- Carries one rotor of a four-rotor drone and houses its wiring.
- Datum: the rotor's axis; x runs outward along the arm.
- Root: a hinge socket with a 42.4 mm bore from x = -589 to -518, bonded with a 0.2 mm gap. M5 screws enter from both sides at x = -532.
- Controller seat: a 42.1 mm split clamp, x = -227 to -80 at mid-height. Power leads leave upward at x = -215 through a bushing for a 25 mm hole.
- Motor mount: a 42.1 mm split clamp, x = -78 to 42, with an M5 cross bolt lying level at x = -50.
- Inside: two 8 mm² leads, two cables and an 8 mm hose.
- Load: 455 N upward at the rotor, 28 N·m of motor torque.
- Outdoors, wet. Low cost counts for more than the last 100 g.
- 12,000 a year.

The clamps and the bond gap set the outside at 42 mm; material and wall are open. Carbon would be stiffer, but cost comes first here, so I take drawn 7075-T6 tube, sawn to 628 mm, drilled in a jig and anodised.

With a 1.5 mm wall the section modulus is 1,866 mm³. The highest plain bending is at the socket's mouth: 455 N × 518 mm gives 126 MPa. At the 25 mm lead hole the remaining section sees about 100 MPa, and the hole's edge can locally double that or more. 6061 would then be near its yield; 7075, at about 500 MPa, is not. The tube weighs about 0.34 kg.

The lead hole goes through the top wall only. The holes for the root screws and the cross bolt are on the sides, at mid-height, where lift causes no bending stress. The 39 mm bore leaves room for the leads and the hose.

The model, in FreeCAD:

```python
"""Arm tube."""

import FreeCAD as App
import Part
from FreeCAD import Vector

X = Vector(1, 0, 0)
Y = Vector(0, 1, 0)
Z = Vector(0, 0, 1)
CLEAR = {2.5: 2.9, 3: 3.4, 4: 4.5, 5: 5.5, 6: 6.6, 8: 9}  # ISO 273 medium
TUBE_D, TUBE_WALL, TUBE_FROM, TUBE_TO = 42, 1.5, -588, 40
ROOT = -568  # the line of hinge pin and lock bolt
TUBE_SCREW_X = 36
LOCATING_X = -50
LEAD_HOLE_X = -215
LEAD_HOLE_D = 25
OVER = 1  # the drills start and end this far outside the tube
# at, along, d, depth
TUBE_BORES = [
    (Vector(ROOT + TUBE_SCREW_X, TUBE_D / 2 + OVER, 0), -Y, 5.2, TUBE_D + 2 * OVER),
    (Vector(LEAD_HOLE_X, 0, TUBE_D / 2 + OVER), -Z, LEAD_HOLE_D, 10 + OVER),
    (Vector(LOCATING_X, TUBE_D / 2 + OVER, 0), -Y, CLEAR[5], TUBE_D + 2 * OVER),
]


def drill(shape, bores):
    """Cuts a table of holes from the piece that is being built."""
    for at, along, d, depth in bores:
        shape = shape.cut(Part.makeCylinder(d / 2, depth, at, along))
    return shape


def tube(d, wall, start, end):
    base = Vector(start, 0, 0)
    outer = Part.makeCylinder(d / 2, end - start, base, X)
    inner = Part.makeCylinder(d / 2 - wall, end - start, base, X)
    return outer.cut(inner)


arm = tube(TUBE_D, TUBE_WALL, TUBE_FROM, TUBE_TO)
arm = drill(arm, TUBE_BORES)

result = arm
Part.show(result)
```
